This shaft carries a toy quadcopter's propeller on top and its driven gear below.

Heights in mm from the lower end of the gear's hub, aircraft at rest:
- Gear hub: 0 to 3.8, acetal, bore 2.05 ± 0.035. It must not slip or slide off downward.
- Bronze bushes, 2.0 bore: 4.2 to 6.7 and 19.2 to 21.7. The shaft floats up by 0.4 in flight.
- Propeller hub: 2.0 bore from 29.9 to 37.2, open above. A 1.2 mm screw crosses it at 34.3.
- Below 0 there is room to −0.8, in a hole 4.9 across.

Duty:
- 4,600 rpm; torque 5 mN·m, peak 7.
- Lift of 0.42 N passes from the propeller's screw down to the gear, whose hub pushes up on the lower bush.
- Gear and shaft are replaced together, drawn out downward.

400,000 a year.

At 400,000 a year the shaft is headed from wire, which forms the stop for the gear without turning a larger bar down. The steel is 23MnB4: soft enough to head and knurl, then hardened and ground for the bushes.

The journal is 1.96 mm, which leaves 0.04 mm in the bushes' bores. It is the same up to the top, so the shaft passes up through both bushes and the propeller's hub.

The head is 3.2 mm across and 0.5 mm thick. The gear is pressed down to it, and in flight it carries the lift into the gear's hub. Above it a knurl of 2.14 mm bites into the gear's bore, by 0.09 mm on the diameter. The knurl is 3.5 mm long, so it ends inside the hub and never enters the bush. Peak torque puts 7 / 1.07 = 6.5 N on its crests.

A 1.25 mm cross hole at 34.3 mm takes the propeller's screw. The upper end is tapered by 0.3 mm to find the bores.

The part in CadQuery (millimetres):

```python
"""Rotor shaft. z = 0 lies 10.7 mm above the lower end of the gear's hub, from which the brief measures."""

import cadquery as cq

ARM_FLOOR = -6
FLANGE_T = 0.5
SHAFT_D, SHAFT_TOP, SHAFT_HEAD, KNURL_D, KNURL_L, END_PLAY = 1.96, 26.5, (3.2, 0.5), 2.14, 3.5, 0.4
CROSS_Z, CROSS_D = 23.6, 1.25  # the shaft's cross hole, for the propeller's screw
GEAR_Z = ARM_FLOOR - FLANGE_T - END_PLAY
GEAR_HUB_L = 3.8
LEAD_IN = 0.3


def cross_bore(d, y0, y1):
    """A round along y, at the height of the propeller's screw."""
    return cq.Workplane("XZ", origin=(0, max(y0, y1), CROSS_Z)).circle(d / 2).extrude(abs(y1 - y0))


SHAFT_SEAT = GEAR_Z - GEAR_HUB_L


def shaft_profile(journal_d):
    """Radius and height, from the axis round to the axis: head, knurl and journal. The knurl is plain at its crests"""
    r, knurl, head, low = journal_d / 2, KNURL_D / 2, SHAFT_HEAD[0] / 2, SHAFT_SEAT - SHAFT_HEAD[1]
    return [(0, low), (head, low), (head, SHAFT_SEAT), (knurl, SHAFT_SEAT), (knurl, SHAFT_SEAT + KNURL_L - 0.2), (r, SHAFT_SEAT + KNURL_L),
            (r, SHAFT_TOP - LEAD_IN), (SHAFT_D / 2 - LEAD_IN, SHAFT_TOP), (0, SHAFT_TOP)]


def make_rotor_shaft():
    """The gear is pressed down to its head. With the propeller's screw out, both slide out below as one spare."""
    return (
        cq.Workplane("XZ")
        .polyline(shaft_profile(SHAFT_D))
        .close()
        .revolve(360, (0, 0, 0), (0, 1, 0))
        .cut(cross_bore(CROSS_D, -SHAFT_D, SHAFT_D))
    )


result = make_rotor_shaft()
```
